A wheeled guide robot has a lower chassis plate and, above it, a deck that carries its mast. This part holds the two apart at four places.
- Clear distance between the plates: 85 mm.
- Each plate is 4.76 mm thick, with 6.6 mm holes at x ±110, y −90 and x ±110, y 100 from the robot's middle.
- M6 × 16 button screws come from below and from above.
- When somebody pushes the robot's shoulders as hard as it can stand, one place sees up to 300 N of push or pull and 20 N sideways.
- Cables pass 11 mm from the hole axes.
- Dry, indoors.
- 320 a year.

The part is a spacer that must take screws at both ends, so I make it a round post from 6061-T6 bar. I leave the 15.875 mm bar at its bought diameter and only face, drill and tap it. Its radius of 7.9 mm keeps 3 mm from the cables.

The length is 85 mm between faces. A 5 mm hole runs right through, and each end is tapped M6 for 15 mm. A 16 mm screw through a 4.76 mm plate enters by 11.2 mm, so it never reaches the end of the thread.

Strength is no issue. At the threaded end about 170 mm² of metal remains, and 300 N makes 1.8 MPa. The wide end faces matter more, because they keep the deck square. Both ends have a 0.5 mm chamfer. They are alike, so the post can't be fitted upside down.

The model, in CadQuery:

```python
"""Deck post."""

import cadquery as cq

POST_D, POST_THREAD, DECK_POST_L = 15.875, 15, 85

length = DECK_POST_L
d = POST_D

post = (
    cq.Workplane("XY")
    .circle(d / 2)
    .extrude(length)
    .edges("%CIRCLE")
    .chamfer(0.5)
    .faces(">Z")
    .workplane()
    .hole(6, POST_THREAD)
    .faces("<Z")
    .workplane()
    .hole(6, POST_THREAD)
    .faces(">Z")
    .workplane()
    .hole(5)
)

result = post
```
